Turns a micro servo's output into the stroke of a glider's pushrod. Heights are from the top of the servo's 9 mm bearing boss, which stands still.

- Shaft: 3.9 mm, its end at 2.8 mm, with 15 round grooves, 0.2 mm deep, cut at 1 mm diameter. At neutral, one groove lies 90° clockwise from the arm's direction, seen from outside.
- M2 x 4 pan head screw, head 3.5 mm, into the shaft's end; thread 3.9 mm deep.
- Pushrod pins: 1.2 mm.
- Stroke: 25 mm within ±50°, and three shorter ones.
- Torque: 0.32 N m, at whichever pin position is used, up to 60° from neutral, where the pushrod's lever is halved.
- No play on the shaft; removable by hand after the screw is out.
- Outdoors, -10 to 45 °C, damp.
- 1,500 a year.

A stroke of 25 mm at ±50° needs 16.3 mm of radius, so the outer hole sits at 17.5 mm, with others at 15, 12.5 and 10.

The arm is moulded in acetal, which is tough, and can be made a little tight on the shaft and still be pulled off. The socket is 0.04 mm under size, with ribs that fill the grooves, and a lead-in cone starts it.

In the damp, PA6 would not keep this grip. It grows by about 0.7% in ordinary air and 2.5% when soaked, while 0.04 mm is 1% of the socket: a soaked arm would be about 0.06 mm loose on the shaft, where no play is allowed. Water makes acetal grow by less than 0.5%, or 0.02 mm, and at 45 °C it outgrows the shaft by another 0.01 mm, which leaves 0.01 mm of the grip.

The hub, 7.2 mm across, has about 2 mm of spline left after the lead-ins. At 0.32 N m its ribs carry about 29 MPa, to be tested when damp and at 45 °C, where acetal is weaker and the grip is least.

The blade is 1.8 mm thick and tapers from the hub to a tip of 2.4 mm radius. With the rod in the outer hole, 18 N bends it to about 19 MPa beside the hub. At the 10 mm hole and 60°, 64 N presses on the pin hole with 30 MPa.

A 1.2 mm web under the screw's head leaves 2.8 mm of thread engaged, and the head sits 0.8 mm deep in a recess. Hub and blade have 1° of draft.

The part in build123d (millimetres):

```python
"""Arm, moulded in acetal. Z = 0 is the hub's lower face, 0.2 above the top of the bearing boss; the blade points along +X.

SPLINE_TOP and ARM_Z are heights from the servo's bottom, which lies 27.2 below the top of the boss.
"""

import math
from build123d import *

ON_BASE = (Align.CENTER, Align.CENTER, Align.MIN)
LEAD_IN = 0.3
SPLINE_TEETH, SPLINE_D, GROOVE_D, GROOVE_DEPTH = 15, 3.9, 1, 0.2
SPLINE_TOP = 30
SPLINE_GRIP = 0.04  # the arm's socket is this much smaller
ARM_Z, HUB_D, HUB_H, BLADE_T = 27.4, 7.2, 2.8, 1.8
TIP_R, ARM_HOLES, ARM_HOLE_D = 2.4, (10, 12.5, 15, 17.5), 1.2  # pushrod holes
ARM_WEB, ARM_RECESS_D, ARM_SCREW_HOLE = 1.2, 4.4, 2.2
LUG_TURN = -90  # from the blade to the shaft's groove that the brief places


def polar(radius, angle):
    return radius * math.cos(math.radians(angle)), radius * math.sin(math.radians(angle))


def level(z):
    return Plane.XY.offset(z)


GROOVE_R = SPLINE_D / 2 - GROOVE_DEPTH + GROOVE_D / 2


def grooves(under=0):
    """The grooves of the spline, with one on +X."""
    with BuildSketch(mode=Mode.PRIVATE) as outline:
        with PolarLocations(GROOVE_R - under / 2, SPLINE_TEETH):
            Circle(GROOVE_D / 2)
    return outline.sketch


SOCKET_H = SPLINE_TOP - ARM_Z

with BuildPart() as arm:
    Cone(HUB_D / 2 - HUB_H * math.tan(math.radians(1)), HUB_D / 2, HUB_H, align=ON_BASE)
    lean = math.degrees(math.acos((HUB_D / 2 - TIP_R) / ARM_HOLES[-1]))
    root, tip = polar(HUB_D / 2, lean), Vector(polar(TIP_R, lean)) + (ARM_HOLES[-1], 0)
    with BuildSketch(level(HUB_H)):
        with BuildLine():
            ThreePointArc(root, (-HUB_D / 2, 0), (root[0], -root[1]))
            Line((root[0], -root[1]), (tip.X, -tip.Y))
            ThreePointArc((tip.X, -tip.Y), (ARM_HOLES[-1] + TIP_R, 0), tip)
            Line(tip, root)
        make_face()
    extrude(amount=BLADE_T, taper=1)
    fillet(arm.edges().group_by(Axis.Z)[-1], 0.3)
    with BuildSketch():
        Circle((SPLINE_D - SPLINE_GRIP) / 2)
        add(grooves(SPLINE_GRIP), rotation=LUG_TURN, mode=Mode.SUBTRACT)
    extrude(amount=SOCKET_H, mode=Mode.SUBTRACT)
    Cone(SPLINE_D / 2 + 0.1, SPLINE_D / 2 - LEAD_IN, LEAD_IN + 0.1, align=ON_BASE, mode=Mode.SUBTRACT)
    with Locations(level(HUB_H + BLADE_T)):
        CounterBoreHole(ARM_SCREW_HOLE / 2, ARM_RECESS_D / 2, HUB_H + BLADE_T - SOCKET_H - ARM_WEB)
        with Locations(*[(x, 0) for x in ARM_HOLES]):
            Hole(ARM_HOLE_D / 2)

result = arm.part
```
